The flight controller and the radio of a drone must be held to its metal deck and shielded from rotor vibration, at 55 Hz in the loaded hover.

The controller weighs 55 g, has a flat base of 44 x 84 mm, and is held at four points, 12 mm fore and aft and 32 mm to each side of its middle. The radio weighs 45 g, has a base of 20 x 56 mm, and is held at two points, 18 mm to each side. Openings in the deck reach 21 mm to each side of the controller's middle and 9 mm to each side of the radio's. Leads pull lightly on both units.

One part should serve all six places, so we need 1,200 a year. No screws may bridge the mounting.

Six light loads and no rigid path call for a soft pad, bonded to deck and unit. I cut it from 6 mm foam sheet.

- It is 20 x 5 mm, with its long side fore and aft. That takes the whole 20 mm of the radio's base, and leaves 4 mm between the controller's two pads on each side. Its inner edge stays 6.5 mm clear of the deck's opening at the radio, and 8.5 mm at the controller.
- Each pad bonds over 97 mm². The radio puts the most on one: 45 g / 2, or 0.22 N, about 2.3 kPa. That squeezes foam of 30 kPa by 8%, or 0.5 mm, and it stays soft.
- The corners are rounded by 2 mm.

How much vibration passes depends on the foam's grade, which has to be chosen by test on the aircraft.

The pad keeps out 55 Hz only if the unit's own frequency on its pads is below 55 / √2 = 39 Hz. A pad of 14 x 14 mm, 3 mm thick, would be too stiff for any likely grade. Even very soft foam, with a modulus of 30 kPa, would give 0.03 x 193 / 3 = 1.9 N/mm a pad. On that the controller (13.75 g a pad) would swing at 60 Hz and the radio (22.5 g) at 47 Hz, so both would shake more than the deck. So the pad is narrow and 6 mm thick, and its foam may have at most 30 kPa under vibration. That gives 0.03 x 97 / 6 = 0.48 N/mm, or 30 and 23 Hz, and lets less than half of the 55 Hz through. Both units stand 3 mm higher than on the thin pad.

The pad's long side must lie fore and aft, and the assembly drawing must show it, for the radio stands on only two pads in a line across the aircraft. With a second moment of area of 3,000 mm⁴ each, they resist its tipping with 2 x 0.03 x 3,000 / 6 = 30 N mm per radian. Its weight, about 14 mm above the deck, tips it with 0.44 x 14 = 6. A 10 mm square would be as soft but resist with less than 8, and the radio could fall over.

The part in build123d (millimetres):

```python
"""Damper."""

import math
from build123d import *

DAMPER_T = 6


def outline(corners, plane=Plane.XY):
    """A sketch through corners (x, y), or (x, y, radius) where they are rounded."""
    points, ends = [Vector(*c[:2]) for c in corners], []
    for k, corner in enumerate(corners):
        at, radius = points[k], corner[2] if len(corner) > 2 else 0
        back, on = (points[k - 1] - at).normalized(), (points[(k + 1) % len(points)] - at).normalized()
        half = math.radians(back.get_angle(on)) / 2
        ends.append((at + back * radius / math.tan(half), at + (back + on).normalized() * radius * (1 / math.sin(half) - 1), at + on * radius / math.tan(half)) if radius else (at,))
    with BuildSketch(plane) as sketch:
        with BuildLine():
            for before, corner in zip(ends[-1:] + ends, ends):
                if (corner[0] - before[-1]).length > 1e-6:
                    Line(before[-1], corner[0])
                if len(corner) > 1:
                    ThreePointArc(*corner)
        make_face()
    return sketch.sketch


def rounded_box(w, h, r, plane=Plane.XY):
    return outline([(-w / 2, -h / 2, r), (w / 2, -h / 2, r), (w / 2, h / 2, r), (-w / 2, h / 2, r)], plane)


long = 20  # fore and aft, so that the radio can't tip on its two pads
wide = 5
thick = DAMPER_T

with BuildPart() as piece:
    extrude(rounded_box(long, wide, 2), thick)

result = piece.part
```
